- A gripper has a service port in its side that is opened a few times in its life. Design the cover that keeps dust and splashes out of it (IP54).
- Datum: the robot's tool face, z = 0, along the gripper's axis.
- The gripper's body is Ø66 mm from z = 4 to 20, then tapers to Ø61 at z = 36. Its wall at the port is 2.5 mm thick.
- Port: a Ø6 radial hole at z = 18.9.
- At the same angle, at z = 12, a Ø3.4 hole in the body leads to an M3 thread behind it. One M3 button screw may be used.
- Nothing may reach through the wall: a connector sits right behind the port.
- 1,000 a year, indoors, wiped clean.

One screw has to seal a hole 6.9 mm away from it, on a round body that starts to taper just beyond. Soft rubber can follow that shape, so I mould the cover in EPDM with its plug in one piece.

The pad is 20 mm wide and 19 mm high with 2 mm corners, and it covers screw and port together. Its back is formed to the body's cylinder and taper, but 0.6 mm smaller in radius. That hardly presses the rim: laid on the wall, the pad's sides lead its middle by only 0.03 mm, and the screw's Ø5.7 head bears on 16 mm² of a 380 mm² pad. The screw therefore squeezes the pad round its own hole, and further out the pad merely lies on the wall. It is the plug that seals the port, so press it home with a thumb before the screw is tightened. At the screw it is 3.6 mm thick when free and 3 mm when fitted. The front is flat, which gives the button head an even seat.

The plug narrows from Ø6.4 to Ø6.0, so it enters easily and then tightens in the Ø6 port. It stands 1.7 mm out of the back. With the pad squeezed it reaches at most 2.3 mm into the 2.5 mm wall and cannot touch the connector.

CAD program (build123d, mm):

```python
"""Port cover. Origin: on the screw's axis, in the flat front; z points out of the gripper, x toward the tool face."""

import math
from build123d import *

CLEAR = {2: 2.4, 2.5: 2.9, 3: 3.4, 4: 4.5, 5: 5.5, 6: 6.6, 8: 9}
PCB = 1.6
TOOL_TURN = 22.5  # turns the tool face's bolt holes, from which the screw's angle is counted
GRIP_TURN = -30
GRIP_TOP_D = 66
GRIP_D = 61
GRIP_TAPER = (20, 36)
PORT_COVER = (20, 19, 3)
PORT_COVER_ANGLE = 136
PORT_COVER_Z = 14
ADAPTER_D = 61
BODY_SCREW_Z = 12
GRIP_LEDGE = 22
PORT_D = 6
PORT_Z = GRIP_LEDGE - PCB - 1.5
PORT_SQUEEZE = 0.6
DOWN = (Align.CENTER, Align.CENTER, Align.MAX)


def corners(profile):
    """A half section, given as (diameter, z) or (diameter, z, chamfer), as (radius, z) points."""
    points, out = [Vector(p[0] / 2, p[1]) for p in profile], []
    for k, point in enumerate(points):
        if len(profile[k]) == 2:
            out.append(point)
        else:
            out += [point + (other - point).normalized() * profile[k][2] for other in (points[k - 1], points[(k + 1) % len(points)])]
    return [(round(p.X, 4), round(p.Y, 4)) for p in out]


def half_section(profile, at=Location()):
    with BuildSketch(Plane(at * Plane.XZ.location)) as section:
        with BuildLine():
            Polyline(corners(profile), close=True)
        make_face()
    return section.sketch


def spaced(count, start=0):
    return [start + k * 360 / count for k in range(count)]


def radial(d, angles, z):
    """Places round a wall; each looks outward."""
    return [Rot(0, 0, a) * Pos(d / 2, 0, z) * Rot(0, 90, 0) for a in angles]


TOOL_BOLTS = spaced(4, TOOL_TURN + 45)
ADAPTER_BOLTS = [GRIP_TURN - a for a in TOOL_BOLTS]
*BODY_SCREWS, PORT_SCREW = (ADAPTER_BOLTS[0] + a for a in (135, 315, 405, 235))
PORT_COVER_SEAT = radial(GRIP_TOP_D + 2 * PORT_COVER[2], [PORT_SCREW], BODY_SCREW_Z)[0]

width, height, thickness = PORT_COVER
aside, top, low = GRIP_TOP_D / 2 * math.radians(PORT_COVER_ANGLE - PORT_SCREW), GRIP_TOP_D - 2 * PORT_SQUEEZE, GRIP_D - 2 * PORT_SQUEEZE
body = PORT_COVER_SEAT.inverse()
with BuildPart() as cover:
    with BuildSketch():
        with Locations((BODY_SCREW_Z - PORT_COVER_Z, round(aside))):
            RectangleRounded(height, width, 2)
        Circle(CLEAR[3] / 2, mode=Mode.SUBTRACT)
    extrude(amount=-3 * thickness)
    revolve(half_section([(0, 0), (top, 0), (top, GRIP_TAPER[0]), (low, GRIP_TAPER[1]), (0, GRIP_TAPER[1])], body), Axis(body), mode=Mode.SUBTRACT)
    with Locations((BODY_SCREW_Z - PORT_Z, 0, -thickness)):  # the plug that stops the port
        Cone(PORT_D / 2, PORT_D / 2 + 0.3, (GRIP_TOP_D - ADAPTER_D) / 2 - 0.2, align=DOWN)

result = cover.part
```
